Inside the force coil of a wire bonder stands a round magnet. Its field leaves upward, but the coil needs it sideways. This part sits on the magnet and turns the field outward through the winding.

All heights are from the foot of the steel pot round the magnet.

- Magnet: Ø20 x 10 mm, top face at 16 mm. The part is glued to it.
- Pot: bore Ø30, rim at 24 mm.
- Coil former: inside Ø23. It leans up to 5° and wanders up to 0.9 mm off the axis.
- The former's closed top comes down to about 25 mm at its lowest edge.
- Winding: 14 mm high. Its lower end travels from 9.9 to 15 mm as the tool lands.
- The force for a given current should hardly change over this travel.
- Dry indoor air, 150 a year.

Height decides this part. The winding is 14 mm high and travels 5.1 mm. A pole 8 mm high, from 16 to 24 mm, stays within the winding over practically the whole travel, so the same number of turns lies in the field and the force follows the current alone. A pole of 10 mm would stand out of the winding at one end or the other.

At 8 mm its top is also level with the pot's rim, and the former's top stays about 1 mm above it.

The diameter is 20.5 mm, just over the magnet's, so the gap is narrowest at the steel. The former has 1.25 mm of air round it, of which about 0.4 mm remains where it wanders most.

The field enters over the magnet's 314 mm² and leaves over π x 20.5 x 8 = 515 mm², so the steel is not overloaded. A plain disc is enough: turned from free-cutting low-carbon steel, parted off and zinc-plated.

CAD program (build123d, mm):

```python
"""Pole piece. z = 0 is its underside on the magnet, 16 mm above the pot's foot."""

from functools import cache
from build123d import *

HERE = Location()
POLE_H = 8
POLE_D = 20.5


def outline(points):
    """A face through corners (u, v) or (u, v, radius)."""
    with BuildSketch() as sketch:
        turn = sum(a[0] * b[1] - b[0] * a[1] for a, b in zip(points, [*points[1:], points[0]]))
        Polygon(*[p[:2] for p in (points if turn > 0 else points[::-1])], align=None)
        for u, v, radius in (p for p in points if len(p) == 3 and p[2] > 0):
            fillet(sketch.vertices().sort_by_distance((u, v, 0))[0], radius)
    return sketch.face()


def rect(u0, u1, v0, v1, radius=0):
    return [(u0, v0, radius), (u1, v0, radius), (u1, v1, radius), (u0, v1, radius)]


def turned(profile, mode=Mode.ADD, place=HERE):
    """Revolves an outline of (radius, z) about the z axis of a place."""
    revolve(place * (Plane.XZ * outline(profile)), Axis.Z.located(place), mode=mode)


@cache
def make_ring(inside, outside, height):
    with BuildPart() as ring:
        turned(rect(inside / 2, outside / 2, 0, height))
    return ring.part


result = make_ring(0, POLE_D, POLE_H)
```
